One fastener holds a 600 A cable joint together. It passes through two lugs and screws into a plug on each side.

- Lugs: 12.7 mm thick each, lying face to face, with 17.5 mm holes in line.
- Plugs: 5/8-11 UNC, tapped 29 mm deep from the face that presses on the lug.
- The fitter first tightens it into one plug with a spanner, then pushes that plug home and screws on the other one to 75 N·m.
- It must enter each plug by at least 15 mm, whichever end goes in first.
- The first end must stop at a definite depth, short of the hole's bottom.
- Tension at full torque: 24 kN.
- Light and corrosion resistant, next to tinned aluminium; 3,000 a year.

The pull of 24 kN acts on 146 mm² of thread, or 164 MPa. That is about a third of the yield of 7075-T6, so aluminium is strong enough and suits its neighbours. The stud is turned from bar, and tin plating protects it.

Both ends carry 19 mm of thread and then a plain shank. Whichever end goes in first jams on its run-out at 19 mm, well short of the 29 mm hole depth. With 25.4 mm of lugs in between, a length of 60.5 mm leaves 16.1 mm for the second plug, about one diameter.

The shank keeps the full 15.9 mm and passes the lugs' holes with 1.6 mm to spare. Two flats, 12.7 mm apart and 15 mm long, take the spanner. They start 20 mm from one end, just clear of the plug's face, and both are milled in one set-up. They leave 177 mm², more than the thread has. A shallow groove runs round beside them. Chamfers of 1.6 mm start the threads.

CAD program (OpenSCAD, mm):

```openscad
// Stud.

$fn = 96;

THREAD_D = 15.875;
STUD_L = 60.5;
FLATS_Z = 20;
FLATS_L = 15;
FLATS_AF = 12.7;
RING_R = 7.4;
RING_W = 1.5;
STUD_CHAMFER = 1.6;
RING_Z = FLATS_Z + FLATS_L;
THREAD_R = THREAD_D / 2;

module stud() {
    r = THREAD_R;
    c = STUD_CHAMFER;
    difference() {
        // 5/8-11 UNC-2A at both ends
        rotate_extrude()
            polygon([
                [0, 0], [r - c, 0], [r, c],
                [r, RING_Z], [RING_R, RING_Z],
                [RING_R, RING_Z + RING_W], [r, RING_Z + RING_W],
                [r, STUD_L - c], [r - c, STUD_L], [0, STUD_L]
            ]);
        for (a = [0, 180])
            rotate([0, 0, a])
                translate([FLATS_AF / 2, -THREAD_D / 2, FLATS_Z])
                    cube([r, THREAD_D, FLATS_L]);
    }
}

stud();
```
